- This wheel turns a quadcopter's propeller shaft from a small motor.
- Mates with a nylon pinion: 10 teeth, module 0.3, 20 degrees, profile shift +0.3, face 3.6 mm wide. Centres are 9.65 mm apart.
- Ratio 5.4:1.
- Sits on the shaft's knurled end, 1.5 mm in diameter and 4.9 mm long, below a square shoulder to 2 mm.
- A ball bearing's lower face is 0.3 mm above that shoulder. Its inner ring is 2.9 mm across, and only this ring may be touched.
- The propeller's pull, 0.6 N, passes through the wheel into that ring.
- Torque up to 7 mN·m at up to 7,900 rpm, no lubricant, some dust.
- 400,000 a year.

Running dry against nylon points to acetal, moulded complete with its teeth. The ratio gives 54 teeth, shifted by -0.3 to match the pinion. At the 8.1 mm pitch radius, 7 mN·m is 0.86 N. On a 2 mm face, with a tooth form factor near 0.4, that is about 3.6 MPa, so the face can stay narrow and lie wholly within the pinion's.

The hub is 4.5 mm long, for grip and to reach the shoulder. Its 1.45 mm bore presses on the knurl until it stops there, which fixes the 0.3 mm float without a gauge. The top narrows to 2.8 mm, so under thrust it meets only the bearing's inner ring.

To save weight the web is 0.9 mm thick, with six 2.8 mm holes. A small lead-in at the top of the bore starts the press straight.

The part in CadQuery (millimetres):

```python
"""Gear. Its hub is pressed home on the shaft's shoulder; under thrust the hub's nose meets only the bearing's inner ring."""

import math
import cadquery as cq

WALL = 1.0
RIB_DRAFT = math.tan(math.radians(0.7))
ARM_BOTTOM = 23.4
ARM_FLOOR = ARM_BOTTOM + WALL
MODULE = 0.3
GEAR_TEETH = 54
SHIFT = 0.3
BACKLASH = 0.05
KNURL_PRESS = 0.05
END_FLOAT = 0.3
GEAR_Z = 19.6
GEAR_WIDE = 2
GEAR_HUB = 3.6
GEAR_NOSE = 2.8
GEAR_HOLES = 6
KNURL_D = 1.5
KNURL_TOP = ARM_FLOOR - END_FLOAT


def polar(r, angle):
    return r * math.cos(math.radians(angle)), r * math.sin(math.radians(angle))


def turned(*points):
    """A solid turned about z from its (radius, z) profile."""
    return cq.Workplane("XZ").polyline(points).close().revolve(360, (0, 0), (0, 1))


def teeth(count, shift):
    """Involute teeth of 20 degrees, the first along x."""
    pressure, pitch = math.radians(20), MODULE * count / 2
    base, root, tip = pitch * math.cos(pressure), pitch + MODULE * (shift - 1.25), pitch + MODULE * (shift + 1)
    thick = MODULE * (math.pi / 2 + 2 * shift * math.tan(pressure)) - BACKLASH / 2

    def involute(r):
        a = math.acos(base / r)
        return math.tan(a) - a

    def half(r):
        return math.degrees(thick / (2 * pitch) + involute(pitch) - involute(r))

    middle = (root + tip) / 2
    outline = cq.Workplane("XY").moveTo(*polar(root, -half(root)))
    for k in range(count):
        at = 360 * k / count
        if k:
            outline = outline.lineTo(*polar(root, at - half(root)))
        outline = (
            outline.threePointArc(polar(middle, at - half(middle)), polar(tip, at - half(tip)))
            .lineTo(*polar(tip, at + half(tip)))
            .threePointArc(polar(middle, at + half(middle)), polar(root, at + half(root)))
        )
    return outline.close()


rim, hub_top = MODULE * GEAR_TEETH / 2 - 1.4, KNURL_TOP - GEAR_Z
web, shoulder = 0.9, hub_top - 0.5
bore = (KNURL_D - KNURL_PRESS) / 2

recess = turned((0, web), (rim, web), (rim + RIB_DRAFT * (GEAR_WIDE - web), GEAR_WIDE), (0, GEAR_WIDE))
hub = turned(
    (0, 0),
    (GEAR_HUB / 2 + RIB_DRAFT * shoulder, 0),
    (GEAR_HUB / 2, shoulder),
    (GEAR_NOSE / 2, hub_top),
    (0, hub_top),
)
holes = cq.Workplane("XY").polarArray(4.5, 0, 360, GEAR_HOLES).circle(2.8 / 2).extrude(GEAR_WIDE)
shaft = turned((0, 0), (bore, 0), (bore, hub_top - 0.2), (bore + 0.4 * 0.2, hub_top), (0, hub_top))

result = teeth(GEAR_TEETH, -SHIFT).extrude(GEAR_WIDE).cut(recess).union(hub).cut(holes).cut(shaft)
```
